An oven door's handle turns a spindle that works the latch. This part carries the spindle in the door's sheet and limits the turn to 90°.

Datum: the door's outer face; z outward.
- Door: 1.5 mm steel, hole 16.3 across with two upright flats 14.2 apart. Behind it go a toothed washer 0.8 thick and an M16 × 1 nut 5 thick.
- Spindle: 9.94 in diameter, with a 3 × 16 cross pin centred at z = −25.5. Latched, the pin is level. Seen from the front it turns anticlockwise to upright, and must stop at both.
- The handle's washer, 20 across, has its inner face at z = 3.2. A wave washer 16 across, 0.85 high as fitted, goes under it. The latch's pull of 80 N must not press it flat.
- The latch cam begins at z = −31.2.
- Stop load: 5 N·m by hand.
- 2,000 a year.

Brass runs well on a steel spindle without regular oiling and turns quickly from bar, so bearing, clamp and stop become one piece.

A flange 24 across and 3 high sits on the door. Its face is 0.2 mm short of the handle's washer, which stops there before the wave washer is flat. The wave washer lies in a recess 16.5 across and 0.65 deep.

The shank has an M16 × 1 thread and two milled flats 14 apart, which keep it from turning in the door. Next to the flange it stays at full diameter for 2 mm, so the sheet does not sit on thread.

At the inner end two opposite quadrants stand 4 mm proud. The pin swings between them and meets their faces, 1.5 mm off centre, after exactly 90°. The hand's 5 N·m puts about 400 N on each, near 30 MPa of shear at its root. The part ends at z = −28, clear of the cam.

The model, in FreeCAD:

```python
"""Latch bush. Threaded M16 x 1 with two flats under its flange; two lugs at the inner end stop the spindle's cross pin after a quarter turn."""

import FreeCAD as App
import Part
from FreeCAD import Vector

SPINDLE_D = 10
BUSH_FLANGE, BUSH_L, BUSH_LUG, BUSH_FLATS = 3, 28, 4, 14
WAVE_D = 16
WAVE_H = 0.85
END_PLAY = 0.2
SPRING_PIN_D = 3


def turned(outside, bore):
    """A round piece from the points (radius, z) of its outside and its bore, both with z rising."""
    points = [Vector(r, 0, z) for r, z in outside + bore[::-1]]
    profile = Part.Face(Part.makePolygon(points + points[:1]))
    return profile.revolve(Vector(0, 0, 0), Vector(0, 0, 1), 360)


# threaded from tip to end, then relieved to the neck's diameter
THREAD_D, THREAD_PITCH = 16, 1
THREAD_TIP, THREAD_END = BUSH_LUG - BUSH_L, -3.5
NECK_D, SHOULDER = 14.6, -2  # the door's sheet sits on the full diameter behind the relief

BUSH_OUTSIDE = [
    (NECK_D / 2, -BUSH_L),
    (THREAD_D / 2 - 0.7 * THREAD_PITCH, THREAD_TIP),
    (THREAD_D / 2, THREAD_TIP + 0.7 * THREAD_PITCH),
    (THREAD_D / 2, THREAD_END),
    (NECK_D / 2, THREAD_END),
    (NECK_D / 2, SHOULDER),
    (THREAD_D / 2, SHOULDER),
    (THREAD_D / 2, 0),
    (12, 0),
    (12, BUSH_FLANGE - 1),
    (11, BUSH_FLANGE),
]
WAVE_SEAT, WAVE_SEAT_D = BUSH_FLANGE + END_PLAY - WAVE_H, WAVE_D + 0.5  # the recess keeps the latch's pull from pressing the washer flat
BUSH_BORE = [(SPINDLE_D / 2, -BUSH_L), (SPINDLE_D / 2, WAVE_SEAT), (WAVE_SEAT_D / 2, WAVE_SEAT), (WAVE_SEAT_D / 2, BUSH_FLANGE)]

bush = turned(BUSH_OUTSIDE, BUSH_BORE)

# the inner end is cut away except for the lugs in two opposite quarters
gap = Part.makeBox(20, 20, BUSH_LUG, Vector(-10, -10, -BUSH_L))
for x, y in [(SPRING_PIN_D / 2, -SPRING_PIN_D / 2 - 10), (-SPRING_PIN_D / 2 - 10, SPRING_PIN_D / 2)]:
    gap = gap.cut(Part.makeBox(10, 10, BUSH_LUG, Vector(x, y, -BUSH_L)))
bush = bush.cut(gap)

# flats
for x in (-BUSH_FLATS / 2 - 4, BUSH_FLATS / 2):
    bush = bush.cut(Part.makeBox(4, 16, BUSH_L, Vector(x, -8, -BUSH_L)))

result = bush.removeSplitter()
Part.show(result)
```
